- Job: one half of a split clamp that draws two KF40 flanges together and carries a guard in front and an electronics box behind.
- Datum: flange axis; x along the split, y away from it.
- Flanges: 55 mm outside, 3 mm rim, 15° backs down to a 44 mm neck. The ring between them stops them 3.9 mm apart; its O-ring is 5 mm thick when free. The flange pair may be 0.25 mm thin.
- The other half brings two M4 screws at x = ±32.5, at mid-thickness. On flanges of full thickness they reach 11.4 mm into this half, if the split is then 1.2 mm wide.
- Front face: two M3 screws at x = ±32.5, y = 17, reaching 3.8 mm in.
- Rear face: two M3 screws at x = ±15, y = 30, reaching 8 mm in at most.
- It conducts the RF return current from flange to box.
- No more than 45 mm from the axis in x or y; 100 g at most.
- 300 a year.

The half must conduct and stay under 100 g. In 6061 it weighs about 65 g; in steel it would be about 190 g. It is milled from plate, 76 mm wide and 15 mm thick.

The groove has 15° flanks and a 59 mm root, 2 mm clear of the flange rim. This half stops 0.6 mm short of the split plane. If both do, the split is 1.2 mm wide, and the screws can close 1.1 mm of it before they bottom. That is 2 × 0.55 × tan 15° = 0.29 mm axially, enough for flanges 0.25 mm thin.

The flanks end 12 mm from the split plane, in a mouth 56 mm wide. If they ran to the split, the free O-ring would hold the halves about 20 mm short of closed, and the screws reach only 11.4 mm. With the mouth, the flanks first touch at about 8 mm, when the screws have already caught.

The M4 threads are 12.5 mm deep and leave 1 mm of wall to the groove's root. The front M3 threads are 4.6 mm deep; the rear ones run through.

The part in OpenSCAD (millimetres):

```openscad
// Block rear.

$fn = 192;

M3 = 3;
M4 = 4;
KF40 = [55, 41.2, 44, 37];
KF_RIM = 3;
KF_WEB = 3.9;
KF_SLOPE = tan(15);
BLOCK = 76;
BLOCK_T = 15;
BLOCK_CORNER = 1.2;
BLOCK_EDGE = 0.3;
BLOCK_GAP = 1.2;
BLOCK_BORE = 47;
GROOVE_ROOT = 59;  // KF40 clamp groove
MOUTH_W = 56;
MOUTH_H = 12;
MOUTH_R = 6.5;
BOLT_OFFSET = 32.5;
BOLT_THREAD = 12.5;
GUARD_SCREW = [17, 32.5];  // y, then x on both sides of the axis
GUARD_THREAD = 4.6;
BOX_SCREW = [30, 15];  // y, then x on both sides of the axis
eps = 0.01;

// Half the width of a KF clamp's groove at radius r.
function groove_half(flange_d, r) = KF_WEB / 2 + KF_RIM + KF_SLOPE * (flange_d / 2 - r);

module outline() {
    polygon([
        [-BLOCK / 2, BLOCK_GAP / 2],
        [BLOCK / 2, BLOCK_GAP / 2],
        [BLOCK / 2, BLOCK / 2 - BLOCK_CORNER],
        [BLOCK / 2 - BLOCK_CORNER, BLOCK / 2],
        [-BLOCK / 2 + BLOCK_CORNER, BLOCK / 2],
        [-BLOCK / 2, BLOCK / 2 - BLOCK_CORNER]
    ]);
}

module groove() {
    flank = [for (d = [KF40[2], GROOVE_ROOT]) [d / 2, groove_half(KF40[0], d / 2)]];
    rotate_extrude()
        polygon([
            flank[0],
            flank[1],
            [flank[1][0], -flank[1][1]],
            [flank[0][0], -flank[0][1]]
        ]);
}

// Half of the KF40 clamp block, on the +y side of the split; the guard sits on z = 0.
module block_half() {
    difference() {
        hull() {
            linear_extrude(BLOCK_T)
                offset(delta = -BLOCK_EDGE)
                    outline();
            translate([0, 0, BLOCK_EDGE])
                linear_extrude(BLOCK_T - 2 * BLOCK_EDGE)
                    outline();
        }
        translate([0, 0, -eps])
            cylinder(d = BLOCK_BORE, h = BLOCK_T + 2 * eps);
        translate([0, 0, -eps])
            linear_extrude(BLOCK_T + 2 * eps)
                offset(r = MOUTH_R)
                    square([MOUTH_W - 2 * MOUTH_R, 2 * (MOUTH_H - MOUTH_R)], center = true);
        translate([0, 0, BLOCK_T / 2])
            groove();
        for (side = [1, -1]) {
            translate([side * GUARD_SCREW[1], GUARD_SCREW[0], -eps])
                cylinder(d = M3, h = GUARD_THREAD + eps);
            translate([side * BOX_SCREW[1], BOX_SCREW[0], -eps])
                cylinder(d = M3, h = BLOCK_T + 2 * eps);
        }
    }
}

difference() {
    block_half();
    for (side = [1, -1])
        translate([side * BOLT_OFFSET, BLOCK_GAP / 2 - eps, BLOCK_T / 2])
            rotate([-90, 0, 0])
                cylinder(d = M4, h = BOLT_THREAD + eps);
}
```
